A pressure cell with a delicate ceramic diaphragm looks down the gas passage of a vacuum gauge. This part shields it from tools and debris, and keeps the cell's O-ring from being drawn inward by the vacuum.

Heights are from a shoulder in the passage that faces the port:
- Below the shoulder the passage is 15.5 mm wide; above it, 13 mm H7 up to 4.5 mm.
- At 4.5 mm the passage opens into the O-ring's seat. The O-ring is 13 x 2 mm and lies between 4.5 and 6 mm.
- The diaphragm's face is at 6 mm and must never be touched, even if someone pushes a tool in from the port.
- Gas must pass freely: air, nitrogen or argon, from vacuum to 4 bar absolute.
- No paint or loose parts. Bakes at 70 °C.

Needed: 3,000 a year.

Two jobs, shielding and backing the O-ring, fit one cup turned from 316L, which is clean in vacuum without a coating.

The cup is 13.05 mm h7 outside. In the H7 passage that is 0.014 to 0.05 mm tight, so it holds by its press fit and needs no thread or glue. A 0.2 x 0.4 mm chamfer leads it in. Its brim, 15 mm across and 1 mm thick, meets the shoulder, so a push from the port ends in the body and not on the cell.

The wall rises 5.65 mm from the brim. Below its chamfer it backs the lower half of the O-ring, and it stays 0.35 mm short of the diaphragm's face, which leaves room for turning tolerances. Both ends are held to ±0.03 mm.

A flat floor with straight 2 mm holes would let a thinner probe reach the diaphragm, 6 mm behind it. So the 11 mm bore runs on through the brim into a nose, 13 mm outside and 4 mm long, with a closed end 1 mm thick. Seven 2 mm holes, 22 mm² in all, are drilled radially through the nose's wall, centred 1.5 mm below the brim. The gap around the nose is 1.25 mm wide, or 56 mm², so it doesn't throttle them. To pass through a hole, a straight tool would have to move 1 mm inward, the wall's thickness, within the hole's 2 mm of height. Leaning like that, it would meet the passage's wall 2.5 mm below the hole, far short of the port, so it cannot come from there. The 11 mm bore leaves a wall of 1 mm.

The part in build123d (millimetres):

```python
"""Inlet screen."""

from build123d import *

BORE_Z = 19
THROAT_D = 13
CELL_Z = 25
SCREEN_D, SCREEN_BORE, BRIM_D = THROAT_D + 0.05, 11, 15
SCREEN_T, SCREEN_HOLE = 1, 2
SCREEN_GAP, SCREEN_LEAD = 0.35, 0.2  # the lip stays clear of the diaphragm
SCREEN_L = CELL_Z - SCREEN_GAP - BORE_Z
NOSE_D, NOSE_L, NOSE_HOLES, NOSE_HOLE_Z = 13, 4, 7, 1.5  # radial holes, out of the line of a tool from the port
ON = (Align.CENTER, Align.CENTER, Align.MIN)
UNDER = (Align.CENTER, Align.CENTER, Align.MAX)

with BuildPart() as screen:
    Cylinder(SCREEN_D / 2, SCREEN_L, align=ON)
    lip = screen.faces().sort_by(Axis.Z)[-1]
    chamfer(lip.edges(), SCREEN_LEAD, 2 * SCREEN_LEAD, reference=lip)
    Cylinder(BRIM_D / 2, SCREEN_T, align=UNDER)
    Cylinder(NOSE_D / 2, SCREEN_T + NOSE_L, align=UNDER)
    with Locations((0, 0, -NOSE_L)):  # the nose's closed end is as thick as the brim
        Cylinder(SCREEN_BORE / 2, NOSE_L + SCREEN_L, align=ON, mode=Mode.SUBTRACT)
    with Locations((0, 0, -SCREEN_T - NOSE_HOLE_Z)), PolarLocations(SCREEN_BORE / 2, NOSE_HOLES):
        Cylinder(SCREEN_HOLE / 2, 2 * SCREEN_HOLE, rotation=(0, 90, 0), mode=Mode.SUBTRACT)

result = screen.part
```
